A turntable's servo drives a disc above it through a 20 mm horn, and this piece fills the space between the two. From the turning axis, horn and disc share four M3 screws on a 14 mm circle round an 8 mm centre hole; with the horn pushed fully down on its spline, its face is 2.0 mm below the disc. The horn has no centre screw, and the servo must never be pressed endways when the screws are tightened. Torque is 1.08 N m at stall, and 1,500 are needed a year.

If the spacer filled the whole 2.0 mm, any error in the stack would push the horn down hard on the servo's shaft. I make it 1.5 mm, so the horn hangs from the disc 0.5 mm short of its seat and can float along the spline.

It is a flat ring, laser cut from 1.5 mm 5052-H32 sheet, which gives the thickness without machining. The outside is 22 mm, 1 mm more than the horn all round, so the horn's whole face is backed. The holes repeat the shared pattern: 8 mm in the middle and four of 3.2 mm. Each screw passes 1.08 / (4 × 0.007) = 39 N at stall, which the clamped faces take by friction.

CAD program (FreeCAD, mm):

```python
"""Horn spacer."""

import math

import FreeCAD as App
import Part
from FreeCAD import Vector

SHEET = 2
M3_HOLE = 3.2
HORN_PCD, HORN_HOLE = 14, 8  # the screw circle of a 25-tooth disc horn, and the middle hole of the parts screwed to it
SPLINE_FLOAT = 0.5  # the base horn has no centre screw and stands so far off the spline's end
HORN_SPACER_T = SHEET - SPLINE_FLOAT
HORN_D = 20


def polar(r, angle):
    return r * math.cos(math.radians(angle)), r * math.sin(math.radians(angle))


def circle_of(r, count, start=0):
    return [polar(r, start + k * 360 / count) for k in range(count)]


HORN_SCREWS = circle_of(HORN_PCD / 2, 4)

disc = Part.makeCylinder((HORN_D + 2) / 2, HORN_SPACER_T)
horn_holes = [Part.makeCylinder(HORN_HOLE / 2, HORN_SPACER_T + 2, Vector(0, 0, -1))]
horn_holes += [Part.makeCylinder(M3_HOLE / 2, HORN_SPACER_T + 2, Vector(x, y, -1)) for x, y in HORN_SCREWS]

result = disc.cut(horn_holes)
Part.show(result)
```
